A small radio-controlled truck backs into kerbs and stones. This plate covers its rear bumper and helps it ride over them. 10,000 a year.

Datum: the middle screw's axis on the bumper's flat rear face.
- The bumper's face is 29 mm wide. It is flat from 24.8 mm below the datum to 4.1 mm above, and its top is at 5 mm.
- Five 2.2 mm screws come through the bumper in a level row, 5.5 mm apart. They end in a nut strip of 28 × 6.5 mm, which bears on the outside of this plate.
- The chassis floor starts 2.5 mm ahead of the bumper's face, with its underside 28 mm below the datum. Its edge must not catch.
- The ground is 48 mm below the datum; keep 15 mm clear of it.
- Crash load: 100 N forward, 10 mm below the screws.
- For outdoor use in dust and gravel.

The crash presses the plate flat against the bumper, so it needs toughness and not stiffness of its own. I use 1.5 mm white ABS sheet, laser-cut and bent hot over a form. One outline, five holes and one bend don't justify a mould.

The plate is 34 mm wide from the screw row up, so it overhangs the bumper by 2.5 mm a side, and it stands 2.3 mm above it. Below the screws it narrows to 29.5 mm. The top corners have a 3.5 mm radius.

The foot turns under by 55° on a 3 mm inside radius and ends in a straight 3.5 mm tail. The tail slopes down and forward past the edge of the chassis floor, so a stone slides under it when the truck reverses. Its lowest corner is 30.7 mm below the screws, 17.3 mm off the ground.

The holes are 2.4 mm for the 2.2 mm screws, with 3.1 mm of sheet between them.

CAD program (CadQuery, mm):

```python
"""Rear plate. x to the right, y forward from the rear axle, z up from the ground; the brief's datum is at (0, -31, 48)."""

import math

import cadquery as cq

CLEAR = 2.4  # holes for the 2.2 screws
BUMPER_FACE = 31
SKID_T = 1.5
REAR_SKID_W = (34, 29.5)
SKID_SCREWS = [(k * 5.5, 48) for k in range(-2, 3)]

REAR_SKID = dict(top=55.3, corner=3.5, knee=23, radius=3, angle=55, tail=3.5)


def rear_skid_section():
    """(y, z): the face down to the knee, and a bend under."""
    top, knee, radius = REAR_SKID["top"] + 1, REAR_SKID["knee"], REAR_SKID["radius"]
    angle, tail = REAR_SKID["angle"], REAR_SKID["tail"]

    def bend(r, turn, run=0):
        a = math.radians(180 + turn)
        return (
            radius - BUMPER_FACE + r * math.cos(a) - run * math.sin(a),
            knee + r * math.sin(a) + run * math.cos(a),
        )

    outer = radius + SKID_T
    return (
        cq.Workplane("YZ")
        .moveTo(-BUMPER_FACE, top)
        .lineTo(-BUMPER_FACE, knee)
        .threePointArc(bend(radius, angle / 2), bend(radius, angle))
        .lineTo(*bend(radius, angle, tail))
        .lineTo(*bend(outer, angle, tail))
        .lineTo(*bend(outer, angle))
        .threePointArc(bend(outer, angle / 2), (-BUMPER_FACE - SKID_T, knee))
        .lineTo(-BUMPER_FACE - SKID_T, top)
        .close()
    )


wide, narrow = REAR_SKID_W[0] / 2, REAR_SKID_W[1] / 2
half = [(narrow, 10), (narrow, REAR_SKID["knee"]), (wide, SKID_SCREWS[0][1]), (wide, REAR_SKID["top"])]
edge = half + [(-x, z) for x, z in reversed(half)]

outline = (
    cq.Workplane("XZ")
    .polyline(edge)
    .close()
    .extrude(40, both=True)
    .edges("|Y and >Z")
    .fillet(REAR_SKID["corner"])
)
screw_holes = (
    cq.Workplane("XZ", origin=(0, -BUMPER_FACE, 0))
    .pushPoints(SKID_SCREWS)
    .circle(CLEAR / 2)
    .extrude(SKID_T)
)
plate = (
    rear_skid_section()
    .extrude(wide + 1, both=True)
    .intersect(outline)
    .cut(screw_holes)
)

result = plate
```
